A gripper lifts freshly painted alloy wheels by the upper rim flange, and this part is what touches them. It surrounds a steel spacer sleeve, 16 mm in diameter and 32 mm long, which a screw clamps upright on the jaw. Rims measure 388 to 550 mm across the flange, and the wheel hangs with its axis parallel to the sleeve. Each pad is pressed sideways with up to 445 N, when one jaw meets the wheel before the other, and carries about 35 N of weight. It must centre the flange in height, hold it if friction fails, and leave no mark. With four in a gripper, 1,200 are needed a year.

Polyurethane is soft enough for paint and tough enough for rim edges. I mould TPU straight onto the primed sleeve, so the pad cannot creep along it or turn, and the clamped steel keeps the screw tight.

The pad is 30 mm in diameter with a waist of 22 mm, 6 mm high at mid-height. Cones 5 mm long lead the flange into it from above or below. Dry paint sets their length: with both jaws closed a pad grips with at least 213 N, and at a friction of 0.5 a cone 7 mm long turns that into only 12 N of lift, against 35 N of weight. A cone that draws in 4 mm over 5 mm has a slope of 0.8, and each pad lifts 213 × (0.8 − 0.5) / (1 + 0.5 × 0.8) = 46 N. Once it is in the waist, the lower cone and rim hold the wheel even on slippery paint. At the waist 3 mm of polyurethane still covers the steel.

The pad is 28 mm long, so 2 mm of sleeve stays bare at each end. The mould shuts on these ends, and the screw clamps steel, not plastic. The mould's halves meet in a plane through the axis, which frees the waist.

CAD program (CadQuery, mm):

```python
"""Rim pad."""

import cadquery as cq

RIM_PAD = (30, 32)
PAD_SLEEVE = (8.4, 16)

RIM_PAD_HALF = [(PAD_SLEEVE[1] / 2, 2), (RIM_PAD[0] / 2, 2.5), (RIM_PAD[0] / 2, 8), (RIM_PAD[0] / 2 - 4, 13)]  # a waist takes the rim's flange, and cones 5 long lift it in on dry paint; the mould shuts on the sleeve's bare ends

pad = (
    cq.Workplane("XZ")
    .polyline(RIM_PAD_HALF + [(r, RIM_PAD[1] - z) for r, z in RIM_PAD_HALF[::-1]])
    .close()
    .revolve(360, (0, 0, 0), (0, 1, 0))
)

result = pad
```
